- One of a pair from which a floating brush head hangs under a robot's steel pan.
- Datum: the pan's underside, at the hanger's outer face; down and inward are positive.
- Pan: 2 mm thick, with two 5.5 mm holes at 16.7 and 31.7 inward, reached from above.
- Head's pivot: a shoulder screw with M6 thread, 43 down. Its travel stop: the same screw, 68 down, straight below. The head's link runs 1.3 mm outside the outer face.
- The head swings 6 degrees down and 9 up. At the low end its motor comes within 12 mm behind the pivot, at a level 80 down.
- If the head snags on a door strip, one hanger may take 300 N along the direction of travel.
- Dusty, dry, sometimes damp floors. 200 a year.

Two faces at a right angle are needed, one against the pan and one for the pivot. A slice of 80 × 40 × 8 mm steel angle has both, so the part is sawn, drilled, tapped and zinc plated, with no bend or weld.

The slice is 22 mm long. That reaches 11 mm behind the pivot and stays just clear of the motor's 12 mm. At the root of the long leg, a 300 N snag on the pivot gives 300 × 35 = 10,500 N mm. The section, 8 × 22² / 6 = 645 mm³, sees 16 MPa.

Behind the undercut of the M6 shoulder screws, the 8 mm wall still leaves over 5 mm of engaged steel thread, so no nut is needed. The short leg has two M5 threads for screws from above.

CAD program (FreeCAD, mm):

```python
"""Head hanger. A length of angle, its corner on the x axis."""

import FreeCAD as App
import Part
from FreeCAD import Vector

PAN_Z = 118
HEAD_Y = 189
HEAD_PIVOT = (-240, 75)
HEAD_STOP_Z = 50
HANGER_L, HANGER_LEGS, HANGER_T, HANGER_SCREW_Y = 22, (40, 80), 8, (156, 171)


def block(x, y, z):
    """A box between the given bounds."""
    (x0, x1), (y0, y1), (z0, z1) = sorted(x), sorted(y), sorted(z)
    return Part.makeBox(x1 - x0, y1 - y0, z1 - z0, Vector(x0, y0, z0))


def rod(d, start, end):
    """A cylinder from one point to another."""
    way = Vector(*end) - Vector(*start)
    return Part.makeCylinder(d / 2, way.Length, Vector(*start), way)


HANGER_FACE = HEAD_Y - 1.3

hanger = block((-HANGER_L / 2, HANGER_L / 2), (0, HANGER_LEGS[0]), (0, HANGER_T))
hanger = hanger.fuse(block((-HANGER_L / 2, HANGER_L / 2), (0, HANGER_T), (0, HANGER_LEGS[1]))).removeSplitter()
hanger = hanger.cut([rod(5, (0, HANGER_FACE - y, 0), (0, HANGER_FACE - y, HANGER_T)) for y in HANGER_SCREW_Y])
hanger = hanger.cut([rod(6, (0, 0, PAN_Z - z), (0, HANGER_T, PAN_Z - z)) for z in (HEAD_PIVOT[1], HEAD_STOP_Z)])

result = hanger
Part.show(result)
```
